Before a robot's base axis is zeroed exactly, the fitter turns it near zero by eye. He needs a fixed mark beside the turning column.
- It stands on the flat sheet roof of a connector box, on a radial line 488 mm from the column's axis.
- The roof has two M6 threads at that radius, 18 and 38 mm to one side of the line.
- The column's rim has a radius of 445 mm; its underside turns 192 mm above the roof. Nothing fixed may stand higher than that.
- At zero the rim is cut away opposite the mark. A flat, plain sheet cover stands there instead, 422 mm from the column's axis.
- The mark should be readable to about half a degree.
- It carries no load, but will be knocked. Indoors; 800 a year.

One strip of 3 mm DC01, 26 mm wide, is laser-cut and bent once into a foot and an upright. The foot is 48 mm long and has two 6.6 mm holes for the roof's threads.

The upright stands edge-on to the rim, so its 3 mm thickness is the mark: at 477 mm radius that is 0.36°. It rises 172 mm and stays 20 mm below the turning underside. A slanting cut narrows the top to 4 mm on the side toward the column, which puts the tip 30 mm outside the rim.

At zero the tip stands 53 mm outside the sheet cover and 22 mm below its lower edge. A plain cover gives nothing to read the strip against, so the pointer alone cannot be read to half a degree. The cover's designer is therefore asked for an upright slit, 2 mm wide and 60 mm long, starting 10 mm above that edge. It is laser-cut along with the cover's screw holes, so it is there for the first zeroing too. Its middle lies 1.5 mm from the radial line, on the side of the pointer's foot, as the strip's does.

Half a degree is 3.7 mm at the cover. The pointer's screws are only 20 mm apart, so 0.3 mm of play at each can skew the strip by 0.6 / 20 = 0.03, or 1.7°. Sighted along from 66 mm away, that is 2 mm at the cover, which is too much. Whoever fits the pointer must therefore push its foot toward the column until both holes bear on their screws, and hold it there while tightening them. Play in the screw holes of cover, box and pointer can then take 0.75 + 0.75 + 0.3 = 1.8 mm of it, which leaves 1.9 mm for bending errors and the eye. The fitter sights along the strip so that neither flank shows, and turns the column until the slit stands over the strip's middle.

Three millimetres does not stand up to hard knocks at this height: 26 x 3² / 6 = 39 mm³ at about 200 MPa, over 170 mm, yields at some 45 N sideways at the tip. Half a degree is 4 mm there, so before each use the fitter must hold a square on the roof against the upright, and bend it back if it leans. The piece is tumbled to take off the sharp edges, then powder coated.

CAD program (CadQuery, mm):

```python
"""A1 pointer. Stands on the box and points at the column, for bringing A1, the base axis, near its zero by eye.

The origin lies on the box's roof, 488 mm from the column's axis, which is toward -y."""

import cadquery as cq

CLEARANCE = {3: 3.4, 5: 5.5, 6: 6.6, 8: 9, 10: 11, 12: 13.5, 16: 17.5}
BOX_T = 3
POINTER_H = 172
POINTER_W = 26
POINTER_L = 48
POINTER_SCREWS = [(-18, 0), (-38, 0)]

half = POINTER_W / 2
bend = 2 * BOX_T  # the outside radius; the inside radius is BOX_T

# the bent sheet, drawn in x and z
pointer = (
    cq.Workplane("XZ")
    .moveTo(-POINTER_L, 0)
    .lineTo(-bend, 0)
    .tangentArcPoint((0, bend), relative=False)
    .lineTo(0, POINTER_H)
    .lineTo(-BOX_T, POINTER_H)
    .lineTo(-BOX_T, bend)
    .tangentArcPoint((-bend, BOX_T), relative=False)
    .lineTo(-POINTER_L, BOX_T)
    .close()
    .extrude(half, both=True)
)

# the slanted tip
tip = (
    cq.Workplane("YZ")
    .polyline([(4 - half, POINTER_H), (half, POINTER_H - POINTER_W), (half, POINTER_H)])
    .close()
    .extrude(-2 * BOX_T)
)
pointer = pointer.cut(tip)

# the screw holes
screws = cq.Workplane("XY").pushPoints(POINTER_SCREWS).circle(CLEARANCE[6] / 2).extrude(BOX_T)
pointer = pointer.cut(screws)

result = pointer
```
